Each of a quadcopter's four arms carries a motor that lifts 17 N, 112 mm from the frame's centre and 39.3° off the crosswise line x; the motor has four M3 screws on a 16 mm circle and a shaft clip 5.5 mm across. The root lies in a 5 mm gap between two plates whose edge is 38 mm out along the arm, with M3 screws at (25, 20.5) and (14.5, 28), and butts on a central cross 7 mm wide that reaches x 22.5 and y 15.5. A board screw with a 5.7 mm head stays in the gap at (15.25, 15.25) while a broken arm is changed; the four corners mirror each other, and together they take 6,000 arms a year.

Students will break these, so one shape should fit every corner. A flat routed piece does: it is turned over for the mirrored side, and both faces have the same 0.4 mm chamfer.

Phenolic laminate fills the 5 mm gap. Where the arm leaves the plates it is about 12 mm wide, and 17 N at 74 mm gives 25 MPa. It tapers to 9.7 mm as the moment falls, then widens into the motor pad. With a modulus near 7 GPa the tip rises about 3 mm at full thrust, which is the price of this sheet.

The root is forked by a 7.4 mm slot along the diagonal, open toward the centre. It clears the board screw's head, so the arm slides out past it once its own two screws are gone. The prongs butt on the cross with 0.1 mm of play, which stops the arm from swinging. A 6 mm hole clears the shaft clip.

CAD program (CadQuery, mm):

```python
"""Arm. One arm for all four corners: it is turned over for the other side.

The origin is the frame's centre, and X runs outward along the arm, ARM_ANGLE off the crosswise line; the arm lies on z = 0.
"""

import math
import cadquery as cq

WHEELBASE = 224
MOTOR_REACH = WHEELBASE / 2
ARM_ANGLE = 39.3  # from the crosswise centre line
MOTOR_CIRCLE = 16  # motor mount 16 x 16: four M3 on this circle
MOTOR_RELIEF = 6  # for the clip of the motor's shaft
ARM_T = 5
EDGE = 0.4  # chamfer on the laminate's outlines
M3_CLEAR = 3.2
CAGE_X = 14.5  # the inner root screw, crosswise from the frame's centre
OUTER_SCREW = (25, 20.5)
INNER_SCREW = (CAGE_X, 28)
STACK_LARGE = 30.5
WAIST = 22.5
CLAMP_END = 31.5
LOBE = [(WAIST, 7.9, 5), (33.4, 19.4, 0.6), (26.3, 28.9, 0.6), (22.7, 26.3, 4.5)]
CLAMP_CORNER = (16.6, CLAMP_END, 2.5)
KEY_W, KEY_SHOULDER, KEY_POINT = 7, 12, 15.5
ROOT_GAP, ROOT_HEEL = 0.1, 10
FORK_W = 7.4  # room for the heads of the stack screws
ARM_INNER_EDGE = [(50, 5.3, 150), (69, 4.8, 300)]
ARM_OUTER_EDGE = [(43, -5.8, 100), (66, -4.8, 300)]
ARM_PAD_HALF = [(-13.6, 5.45, 20), (-6.3, 10.45, 2), (-0.3, 6.7, 6.5), (6.1, 10.3, 2.2)]  # from the motor's axis
ARM_TIP_HALF = [(10.4, 6.3, 2.5), (13.4, 7.6, 3), (18.8, 5.6, 10), (22.4, 0, 4.6)]


def strokes(corners):
    """Each corner as the points of its rounding (start, middle, end)."""
    points = [cq.Vector(x, y) for x, y, _ in corners]
    rounded = []
    for before, at, after, (_, _, radius) in zip(points[-1:] + points, points, points[1:] + points[:1], corners):
        back, on = (before - at).normalized(), (after - at).normalized()
        half = back.getAngle(on) / 2
        run, rise = radius / math.tan(half), radius / math.sin(half) - radius
        rounded.append((at + back * run, at + (back + on).normalized() * rise, at + on * run))
    return rounded


def outline(corners):
    """A closed wire from corners (x, y, radius): straight sides, and tangent arcs between them."""
    bends = strokes(corners)
    last = bends[-1][-1]
    path = cq.Workplane("XY").moveTo(last.x, last.y)
    for start, middle, end in bends:
        path = path.lineTo(start.x, start.y).threePointArc((middle.x, middle.y), (end.x, end.y))
    return path.close()


def whole_along(half):
    """The +y half of an outline that runs toward +x, after its mirror image across y."""
    return [(x, -y, r) for x, y, r in half if y] + half[::-1]


def moved(corners, dx=0, dy=0):
    return [(x + dx, y + dy, r) for x, y, r in corners]


def turned(corners, angle):
    c, s = math.cos(math.radians(angle)), math.sin(math.radians(angle))
    return [(x * c - y * s, x * s + y * c, *rest) for x, y, *rest in corners]


def arm_corners():
    key, fork, reach = KEY_W / 2 + ROOT_GAP, FORK_W / math.sqrt(2), STACK_LARGE / 2
    root = [LOBE[3], CLAMP_CORNER, (ROOT_HEEL, CLAMP_END, 3), (ROOT_GAP, CLAMP_END - ROOT_HEEL, 1), (ROOT_GAP, KEY_POINT + ROOT_GAP / 2, 1), (key, KEY_SHOULDER + ROOT_GAP / 2, 2),
            (key, key + fork, 0.6), (reach, reach + fork, FORK_W / 2 - 0.2), (reach + fork, reach, FORK_W / 2 - 0.2), (key + fork, key, 0.6), (WAIST, key, 0.6), LOBE[0]]
    end = moved(whole_along(ARM_PAD_HALF + ARM_TIP_HALF), MOTOR_REACH)
    return turned(root, -ARM_ANGLE) + ARM_OUTER_EDGE + end + ARM_INNER_EDGE[::-1]


motor_pitch = MOTOR_CIRCLE / math.sqrt(2)

result = (
    outline(arm_corners())
    .extrude(ARM_T)
    .faces("|Z")
    .edges()
    .chamfer(EDGE)
    # root screws
    .faces(">Z")
    .workplane(origin=(0, 0, 0))
    .pushPoints(turned([OUTER_SCREW, INNER_SCREW], -ARM_ANGLE))
    .hole(M3_CLEAR)
    # motor mount
    .faces(">Z")
    .workplane(origin=(MOTOR_REACH, 0, 0))
    .rarray(motor_pitch, motor_pitch, 2, 2)
    .hole(M3_CLEAR)
    .faces(">Z")
    .workplane(origin=(MOTOR_REACH, 0, 0))
    .hole(MOTOR_RELIEF)
)
```
